The left side of a folding warning triangle swings behind the stand's steel bar and locks to the right side at the top. Dimensions are from its pivot axis and the bar's rear face.

- **Pivot:** a 5 mm rivet clamps it to the bar with 330 N, through 10 mm washers at its rear.
- Between pivot and top it must clear a rivet head 1.4 mm high on the bar.
- **Top joint:** at 405 mm, the right side has a conical socket facing forward, 9 mm behind the bar. Its mouth is 9.3 mm, narrowing 19° per side to 6.5 mm.
- **Polycarbonate stud:** on the joint's axis, 5.2 mm shank, 10 mm head with its underside 5.5 mm in front of the socket's mouth.
- **Acrylic lens:** 29 mm wide, 5.5 mm thick, with an 11.4 mm hole on the joint's axis. On its centreline it ends 23 mm short of the pivot, cut off parallel to the bar of the standing triangle. Its back has a pointed weld ridge all round its edge and round the hole, and must stay dry.
- Loads at the top: 11.5 N along the arm, 2 N square to it, and 10 mm of forward spring to free the stud.
- No moving cores in the tools. Yearly need: 300,000.

Lens and stud both have to be joined for good, and ABS welds to acrylic and polycarbonate alike. The arm is a moulded tray, 34 × 7 mm with a 1.5 mm floor.

At the pivot a 16 mm boss stands 2 mm in front of the rim, so the rest of the arm passes the rivet head on the bar. It is cored from behind to a 3 mm web, which makes a pocket for the washers.

The lens stiffens the tray but ends 23 mm short of the pivot. Three gussets behind, 5 mm deep and 120 mm long, bridge that gap, where bending is greatest.

At the top, a conical spigot 2.5 mm long enters the socket and takes the shear off the stud. A small pointed ring on the stud's seat melts to weld it.

The model, in FreeCAD:

```python
"""Arm. The left one. It turns on its tail, square to the bar, and carries the stud.

It lies along x, with the top joint's axis at 0 and the pivot's at SIDE. Its back is z = 0 and +z faces forward:
the bar's rear face is at z = 9.
"""

import FreeCAD as App
import Part
from FreeCAD import Vector
from math import cos, radians, sin, tan

SIDE = 405  # between the pivots, equilateral
DRAFT = 1
ARM_W, ARM_T, RIM, END_WALL, LAP_PLAY = 34, 7, 2.3, 1.8, 0.2
FLOOR = 1.5
HOLE = 5.4
BOSS_D, SEAT = 11, 5.5
TAIL_END, TAIL_R = 12.5, 6  # the tail ends behind the triangle's bottom side, this far from the pivot
TAIL_D, CORE_D, WEB = 16, 11.5, 3  # a tail's boss, cored for the washers up to the web that the rivet holds
POCKET_END = SIDE - (ARM_W / 2 + LAP_PLAY + END_WALL) / sin(radians(60))  # just short of the bottom side's upper edge
LEFT_GAP = 2  # it swings this far behind the bar
GUSSETS, GUSSET_PITCH, GUSSET_T, GUSSET_H, GUSSET_L, GUSSET_FLAT = 3, 6, 2, 5, 120, 40  # they bridge the lens's end
SPIGOT_D, SPIGOT_H, CONE = 9, 2.5, 19  # carries the shear at the apex
LENS_PLAY = 0.2
LENS_R = 2
LENS_W = ARM_W - 2 * RIM - 2 * LENS_PLAY
RIDGE_W, RIDGE_H = 0.9, 0.4  # energy directors, drawn as moulded: ultrasonic welding melts them flat
STUD_HEAD_D = 10


def cut_at(x, y, offset=0, angle=30):
    """The point at y on a line across the arm; at 30 degrees it is parallel to the bar of the standing triangle."""
    return Vector(x + (offset - y * sin(radians(angle))) / cos(radians(angle)), y, 0)


def rounded(closing, corners, radius):
    """The outline's wire with its corners at the tail end rounded."""
    points = [closing.EndPoint, *corners, closing.StartPoint]
    edges = [closing.toShape()]
    last = points[0]
    for before, corner, after in zip(points, points[1:], points[2:]):
        u = (before - corner).normalize()
        v = (after - corner).normalize()
        half_angle = u.getAngle(v) / 2
        start = corner + u * (radius / tan(half_angle))
        middle = corner + (u + v).normalize() * (radius / sin(half_angle) - radius)
        end = corner + v * (radius / tan(half_angle))
        edges.append(Part.LineSegment(last, start).toShape())
        edges.append(Part.Arc(start, middle, end).toShape())
        last = end
    edges.append(Part.LineSegment(last, points[-1]).toShape())
    return Part.Wire(edges)


def strip(half, corners, radius):
    """An outline that is round about the head and cut off on the slant at its other end."""
    head = Part.Arc(Vector(0, half, 0), Vector(-half, 0, 0), Vector(0, -half, 0))
    return rounded(head, corners, radius)


def tail_corners(grow):
    half, end = ARM_W / 2 + grow, TAIL_END + grow
    tip = Vector(
        SIDE + end * (cos(radians(30)) + cos(radians(60))),
        end * (sin(radians(30)) - sin(radians(60))),
        0,
    )
    return [cut_at(SIDE, -half, end, -60), tip, cut_at(SIDE, half, end)]


def arm_outline(grow=0):
    return strip(ARM_W / 2 + grow, tail_corners(grow), TAIL_R + grow)


def lens_outline(grow=0):
    half, end = LENS_W / 2 + grow, POCKET_END - LENS_PLAY / cos(radians(30))
    return strip(half, [cut_at(end, -half, grow), cut_at(end, half, grow)], LENS_R + grow)


def tail_outline(grow=0):
    """The arm's outline behind the cross wall."""
    half = ARM_W / 2 + grow
    wall = Part.LineSegment(cut_at(POCKET_END, half, -grow), cut_at(POCKET_END, -half, -grow))
    return rounded(wall, tail_corners(grow), TAIL_R + grow)


def drafted(outline, grow, foot):
    """A solid from the arm's open side down to foot, narrowing by the draft."""
    shrink = (ARM_T - foot) * tan(radians(DRAFT))
    wires = [
        outline(grow).translated(Vector(0, 0, ARM_T)),
        outline(grow - shrink).translated(Vector(0, 0, foot)),
    ]
    return Part.makeLoft(wires, True, True)


def edges_at(shape, z):
    """The edges that lie at height z."""
    return [e for e in shape.Edges if all(abs(v.Z - z) < 1e-4 for v in e.Vertexes)]


def prism(points, direction):
    """The polygon through the points, extruded."""
    return Part.Face(Part.makePolygon(points + points[:1])).extrude(direction)


def post(x, y, d, foot, top, taper=DRAFT):
    """A drafted round, d across at its foot; top may lie below foot."""
    height = abs(top - foot)
    direction = Vector(0, 0, 1 if top > foot else -1)
    end_r = d / 2 - height * tan(radians(taper))
    return Part.makeCone(d / 2, end_r, height, Vector(x, y, foot), direction)


def tray():
    arm = drafted(arm_outline, 0, 0)
    arm = arm.makeFillet(1, edges_at(arm, 0))
    arm = arm.makeFillet(0.5, edges_at(arm, ARM_T))
    # the lens pocket, and the cored tail behind a cross wall
    for outline, grow in ((lens_outline, LENS_PLAY), (tail_outline, -RIM)):
        pocket = drafted(outline, grow, FLOOR)
        arm = arm.cut(pocket.makeFillet(0.3, edges_at(pocket, FLOOR)))
    tie_w = ARM_W - 6
    tie_y = 1 - tie_w / 2
    shrink = (SEAT - FLOOR) * tan(radians(DRAFT / 2))
    tie = prism(  # ties the tail's boss to the rim
        [
            Vector(SIDE - RIM / 2, tie_y, FLOOR),
            Vector(SIDE + RIM / 2, tie_y, FLOOR),
            Vector(SIDE + RIM / 2 - shrink, tie_y, SEAT),
            Vector(SIDE - RIM / 2 + shrink, tie_y, SEAT),
        ],
        Vector(0, tie_w, 0),
    )
    return arm.fuse(tie).fuse(post(0, 0, BOSS_D, FLOOR, SEAT))


top = ARM_T + LEFT_GAP
gusset_side = prism(
    [
        Vector(SIDE - GUSSET_L + 1, -ARM_W / 2, 0),
        Vector(SIDE - GUSSET_FLAT, -ARM_W / 2, -GUSSET_H),
        Vector(SIDE, -ARM_W / 2, -GUSSET_H),
        Vector(SIDE, -ARM_W / 2, 0),
    ],
    Vector(0, ARM_W, 0),
)
gussets = []
for i in range(GUSSETS):
    y = (i - (GUSSETS - 1) / 2) * GUSSET_PITCH
    foot_t = GUSSET_T / 2 - GUSSET_H * tan(radians(DRAFT))
    gusset = prism(
        [
            Vector(SIDE - GUSSET_L, y - GUSSET_T / 2, 0),
            Vector(SIDE - GUSSET_L, y + GUSSET_T / 2, 0),
            Vector(SIDE - GUSSET_L, y + foot_t, -GUSSET_H),
            Vector(SIDE - GUSSET_L, y - foot_t, -GUSSET_H),
        ],
        Vector(GUSSET_L, 0, 0),
    )
    gussets.append(gusset.common(gusset_side))
holes = [Part.makeCylinder(HOLE / 2, 4 * top, Vector(x, 0, -2 * top)) for x in (0, SIDE)]
ridge_r = (STUD_HEAD_D + HOLE) / 4
ridge_points = [
    Vector(ridge_r - RIDGE_W / 2, 0, SEAT),
    Vector(ridge_r + RIDGE_W / 2, 0, SEAT),
    Vector(ridge_r + RIDGE_W / 2 - RIDGE_H, 0, SEAT + RIDGE_H),
    Vector(ridge_r - RIDGE_W / 2 + RIDGE_H, 0, SEAT + RIDGE_H),
]
ridge = Part.Face(Part.makePolygon(ridge_points + ridge_points[:1])).revolve(  # welds the stud
    Vector(0, 0, 0), Vector(0, 0, 1), 360
)
arm = (
    tray()
    .fuse(gussets)
    .fuse(post(SIDE, 0, TAIL_D, 0, -GUSSET_H))
    .fuse(post(SIDE, 0, TAIL_D, FLOOR, top))
    .cut(post(SIDE, 0, CORE_D, -GUSSET_H, top - WEB))
    .fuse(post(0, 0, SPIGOT_D, 0, -SPIGOT_H, CONE))
    .cut(holes)
    .fuse(ridge)
    .removeSplitter()
)

result = arm
Part.show(result)
```
